- Holds the thrust bearing of a lead screw over a lifting nut.
- Datum: the top of the guide's flange, z = 0. A collar of 35.96 mm rises 1.3 mm from it and centres this part.
- Four M3 screws on a 42 mm circle hold both down. At assembly both shift 0.25 mm each way.
- Room: 50 mm diameter up to z = 8, then 38.2 mm.
- The nut, 32 mm across, rises to z = 8. Two adjustable M4 stop screws must meet its top at 14.25 mm radius.
- Bearing: 8 × 22 × 11 mm, held from above by a ring with four M3 screws. Under it sits a 4 mm locknut, 15 mm across corners, which must clear the risen nut.
- A 3 mm key pin at 14.5 mm radius ends at z = 13.5 and needs holding.
- Air must pass out of the inside.
- Thrust: 390 N down in use, 1700 N either way at a stall. Up to 125 °C.
- Quantity: 300 a year.

The cap is a short round tower on a foot, so it is turned from 6061-T6 bar and drilled. The alloy is light and holds threads well.

A recess of 36 mm, 1.5 mm deep, fits the collar. The foot is 49 mm across, with 3.5 mm holes for the M3 screws, which give the 0.25 mm shift. A 33 mm pocket, 10 mm deep from below, houses the nut.

The roof is 14 mm thick. It holds the 22 mm bearing seat, 11 mm deep and flush with the top at z = 24, two through threads for the M4 stops, four blind M3 threads, and a 4 mm deep hole for the key pin. The 19 mm mouth below the seat lets the locknut through, 1 mm above the risen nut.

At a stall the tower's wall pulls 3.75 mm inside the screws, so the foot tends to roll with 1700 × 3.75 / 2π = 1015 N mm. Beside a screw hole 3 mm of its width is left, 3.5 mm thick, which sees about 165 MPa, against a yield of 276. A 3 mm side hole vents the inside.

The model, in CadQuery:

```python
"""Bearing cap."""

import cadquery as cq

EDGE = 0.5
M3 = 3
M3_CORE = 2.5
M4 = 4
M3_DRILL = 11
M3_TAP = 9
SHIFT = 0.25
NUT_ROOM = 33
VENT_D = 3
VENT_Z = 7
KEY_HOLE = 3.05
KEY_AT = 14.5
KEY_SEAT = 4
BEARING_D = 22
BEARING_W = 11
CAP_D, CAP_H, CAP_ROOF, CAP_MOUTH, CAP_RECESS, FOOT_D, FOOT_T, FOOT_PCD = 36, 24, 14, 19, 1.5, 49, 3.5, 42
STOP_PCD = 28.5
FOOT_HOLE = M3 + 2 * SHIFT

roof = CAP_H - CAP_ROOF
base = cq.Workplane("XY")
top = cq.Workplane("XY", origin=(0, 0, CAP_H))

# foot and cap
body = (
    cq.Workplane("XY")
    .circle(FOOT_D / 2).extrude(FOOT_T)
    .faces("<Z").chamfer(EDGE)
    .union(cq.Workplane("XY", origin=(0, 0, FOOT_T)).circle(CAP_D / 2).extrude(CAP_H - FOOT_T))
)

# bores from below
body = (
    body
    .copyWorkplane(base).circle(CAP_D / 2).cutBlind(CAP_RECESS)  # centres it on the guide
    .faces("<Z").edges(cq.selectors.RadiusNthSelector(0)).chamfer(EDGE / 2)
    .copyWorkplane(base).circle(NUT_ROOM / 2).cutBlind(roof)
)

# bores from above
body = (
    body
    .copyWorkplane(top).hole(CAP_MOUTH, CAP_H)
    .copyWorkplane(top).hole(BEARING_D, BEARING_W)  # H7 seat of a 30/8 bearing
    .faces(">Z").chamfer(EDGE)
)

# screw holes, key hole and vent
result = (
    body
    .copyWorkplane(base).polarArray(FOOT_PCD / 2, 45, 360, 4).circle(FOOT_HOLE / 2).cutBlind(FOOT_T)
    .copyWorkplane(top).polarArray(STOP_PCD / 2, 0, 360, 2).hole(M4, CAP_ROOF)
    .copyWorkplane(top).polarArray(STOP_PCD / 2, 45, 360, 4).hole(M3_CORE, M3_DRILL)
    .copyWorkplane(top).polarArray(STOP_PCD / 2, 45, 360, 4).hole(M3, M3_TAP)
    .copyWorkplane(cq.Workplane("XY", origin=(0, KEY_AT, roof))).circle(KEY_HOLE / 2).cutBlind(KEY_SEAT)
    .copyWorkplane(cq.Workplane("XZ", origin=(0, 0, VENT_Z))).circle(VENT_D / 2).cutBlind(CAP_D)
)
```
